- Sets the height of one end of a lift's return shaft, so that the shaft can be levelled after assembly.
- It lies between a flat beam top and the foot of a bearing bracket. The nominal gap is 1.5 mm.
- Bracket foot: 63.5 mm long and 34.9 mm wide. From its heel, on its centre line, an M4 screw passes at 9 mm and an M5 screw at 49 mm.
- The team must be able to change it with the bracket, shaft and chain in place and the screws only loosened.
- Load: clamped by the two screws. The chain can pull the bracket up with 700 N.
- Indoor use; eight a year, plus spares in other thicknesses.

Changing it without dismantling decides the shape. Plain holes would mean taking both screws out, so each screw gets a slot open to the same long side, and the shim slides in with that side first.

Both slots are 6 mm wide, which clears the M4 and the M5 screw. They run 3 mm past the centre line, so the screws do not stop the shim before it lies square under the foot. The outline matches the foot at 63.5 x 34.9 mm, and the uncut strip of about 14 mm on the far side keeps it in one piece.

It is laser-cut from 1.5 mm 5052 sheet. The sheet's own thickness sets the height, so no face needs machining, and another thickness uses the same cutting file. Tumbling removes the burr, which would otherwise hold the bracket off its seat.

The part in CadQuery (millimetres):

```python
"""Bracket shim. Lies under a shaft bracket and levels the shaft."""

import cadquery as cq

BRACKET_SIZE, SHIM_T = (63.5, 50.8, 34.9), 1.5
BRACKET_SCREWS = {9.0: 4, 49.0: 5}  # each screw's distance from the bracket's heel, and its thread size

length, half = BRACKET_SIZE[0], BRACKET_SIZE[2] / 2

slots = (
    cq.Workplane("XY")
    .pushPoints([(x, (3 - half) / 2) for x in BRACKET_SCREWS])
    .rect(6, half + 3)
    .extrude(SHIM_T / 2, both=True)
)

shim = (
    cq.Workplane("XY")
    .box(length, 2 * half, SHIM_T)
    .translate((length / 2, 0, 0))
    .cut(slots)
)
shim = shim.edges("|Z except (<Y or >Y)").fillet(2.5)  # closed ends of the slots
shim = shim.edges("|Z and (<Y or >Y)").fillet(1)  # outer corners and slot mouths

result = shim
```
